- Carries the upright intermediate shaft of a two-stage belt drive in a robot arm, and sets the second belt's tension.
- Datum: shaft axis; the arm's floor at z 0; x along the second belt.
- Shaft: two 608 bearings (8 × 22 × 7 mm) with a 14 mm spacer between their inner rings; the upper one ends at z 19. The lower bearing must locate the shaft along its axis.
- Above: a pulley's flange turns from z 21.5.
- Floor: a round well, 36 mm across at the top and slightly narrower below, with its bottom at z −17. Three M4 threads on a 44 mm circle, the first on x.
- Adjustment: 3 mm in all along x.
- Shaft load: 350 N at z 31, and 120 N the other way at z 56.
- 60 a year.

Everything here is round about one axis, so the housing is turned from 6061 bar in two chuckings, and only its slots are milled.

The body is 30 mm across, which leaves a 4 mm wall round the bearings and room to shift in the well. It reaches from z −13 to 19. The 56 mm flange, 6 mm thick, rests on the floor, and its three slots are 3 mm longer than an M4 clearance hole.

The seats differ. The lower is 21.992 mm, a press fit against a shoulder, and locates the shaft. The upper is 22.01 mm, and its shoulder stands 0.3 mm back, so that this ring can float and the two bearings never fight over the spacer's length.

With the bearings' middles 21 mm apart, the lower belt alone loads the upper one with 350 × 36.5/21 = 610 N.

The part in OpenSCAD (millimetres):

```openscad
// Idler housing. Its z 0 lies 24 mm below the arm's floor, on which the flange rests.

$fn = 96;

CLEAR_4 = 4.5;
BEARING_FIT = 0.008;  // N7 round the lower bearing, which also has a shoulder
LEAD_IN = 0.5;
CHASSIS_T = 24;
IDLER_BODY = 30;
IDLER_FLANGE = 56;
IDLER_CIRCLE = 44;
IDLER_Z = [11, 43];
IDLER_BEARING_Z = [15, 36];
IDLER_TRAVEL = 3;
IDLER_SLIP = 0.01;  // H7 round the upper bearing,
IDLER_FLOAT = 0.3;  // which floats this far off its shoulder
BEARING_608 = [8, 22, 7, 12.5];  // bore, outside, width, inner ring
FLANGE_T = 6;
eps = 0.01;

// Places its children on a bolt circle.
module ring(diameter, count, first = 0) {
    for (k = [0 : count - 1]) {
        angle = first + 360 * k / count;
        translate([diameter / 2 * cos(angle), diameter / 2 * sin(angle), 0])
            children();
    }
}

module slot(length, width) {
    hull()
        for (side = [-1, 1])
            translate([side * (length - width) / 2, 0])
                circle(d = width);
}

module idler_housing() {
    z0 = IDLER_Z[0];
    z1 = IDLER_Z[1];
    low = IDLER_BEARING_Z[0];
    high = IDLER_BEARING_Z[1];
    outside = BEARING_608[1];
    wide = BEARING_608[2];
    r = IDLER_BODY / 2;
    seat = (outside - BEARING_FIT) / 2;
    slip = (outside + IDLER_SLIP) / 2;
    shoulder = high - IDLER_FLOAT;
    c = LEAD_IN;

    difference() {
        rotate_extrude()
            polygon([
                [seat + c, z0],
                [r - c, z0],
                [r, z0 + c],
                [r, CHASSIS_T],
                [IDLER_FLANGE / 2, CHASSIS_T],
                [IDLER_FLANGE / 2, CHASSIS_T + FLANGE_T],
                [r, CHASSIS_T + FLANGE_T],
                [r, z1 - c],
                [r - c, z1],
                [slip + c, z1],
                [slip, z1 - c],
                [slip, shoulder],
                [seat - 1.5, shoulder],
                [seat - 1.5, low + wide],
                [seat, low + wide],
                [seat, z0 + c]
            ]);

        translate([0, 0, CHASSIS_T - eps])
            ring(IDLER_CIRCLE, 3)
                linear_extrude(FLANGE_T + 2 * eps)
                    slot(CLEAR_4 + IDLER_TRAVEL, CLEAR_4);
    }
}

idler_housing();
```
